Background: a USB socket is partly sunk in epoxy, poured under vacuum with the socket's mouth upwards. None may reach the socket's moving latch fingers. This part goes on from behind, is glued and stays in the casting.

Heights are from the socket's back, towards its mouth:
- shell 13.1 × 5.72 mm; tails and spacer leave the back in a block 13.1 mm wide and 2.4 mm high;
- a circuit board starts at −1.3 mm, with epoxy needed in between;
- final epoxy level +2.5 mm, but froth may climb 5 mm higher;
- a metal shim lies across the top at +8.9 mm and mustn't be touched;
- a spring leaf hanging from it reaches 4.15 mm from the socket's centre plane, beside a wide face;
- the surrounding bore is 18 mm, and epoxy must flow all round;
- a plug pushes the socket down with 35 N.

Make 500 a year without a mould.

Froth can reach +7.5 mm and the shim is at +8.9 mm, so a cup with its rim at +8 mm suits both.

Its room is 13.3 mm wide, which holds the shell with 0.1 mm of glue a side. The other way it is 8.72 mm, 1.5 mm beyond each wide face, so the fingers can lift and the leaf clears the wall by about 0.2 mm.

I mill it from 6061 bar: the room and outside first, then the slot from the other side. Corners of 2 mm radius let a 4 mm cutter reach the 8 mm depth. The outside follows at an even 0.8 mm wall and measures 16 mm across the corners, leaving about 1 mm for epoxy in the bore.

The floor is 0.8 mm thick and stops 0.5 mm short of the board. It takes the 35 N on the ledges beside the slot, about 1.1 MPa, with epoxy behind. The slot, 13.3 × 2.6 mm, has corner reliefs so the square tail block can enter.

The model, in build123d:

```python
"""Resin dam. Cup that keeps resin out of the air socket."""

from build123d import *

MOUTH_W = 12.5
MOUTH_H = 5.12
SHELL_T = 0.3
SHELL_W, SHELL_H = MOUTH_W + 2 * SHELL_T, MOUTH_H + 2 * SHELL_T
SPACER_H = 2.4  # tail spacer and solder forks
DAM_WALL, DAM_R, DAM_L = 0.8, 2, 8
DAM_PLAY = 0.2  # filled with glue
FINGER_ROOM = 1.5  # for the latch fingers and the earth spring's leaf
DAM_ROOM_W, DAM_ROOM_H = SHELL_W + DAM_PLAY, SHELL_H + 2 * FINGER_ROOM
SLOT_H, SLOT_R = SPACER_H + DAM_PLAY, 0.5


def tail_slot():
    """Passes the tail spacer and the forks, with a relief for the cutter at each corner."""
    with BuildPart() as slot:
        with BuildSketch():
            Rectangle(DAM_ROOM_W, SLOT_H)
            with GridLocations(DAM_ROOM_W - 2 * SLOT_R, 0, 2, 1):
                SlotCenterToCenter(SLOT_H, 2 * SLOT_R, rotation=90)
        extrude(amount=-DAM_WALL)
    return slot.part


def dam_outside():
    """The room that the dam takes in the resin."""
    with BuildPart() as block:
        with BuildSketch(Plane.XY.offset(-DAM_WALL)):
            RectangleRounded(DAM_ROOM_W + 2 * DAM_WALL, DAM_ROOM_H + 2 * DAM_WALL, DAM_R + DAM_WALL)
        extrude(amount=DAM_WALL + DAM_L)
    return block.part


with BuildPart() as dam:
    add(dam_outside())
    with BuildSketch():
        RectangleRounded(DAM_ROOM_W, DAM_ROOM_H, DAM_R)
    extrude(amount=DAM_L, mode=Mode.SUBTRACT)
    add(tail_slot(), mode=Mode.SUBTRACT)

result = dam.part
```
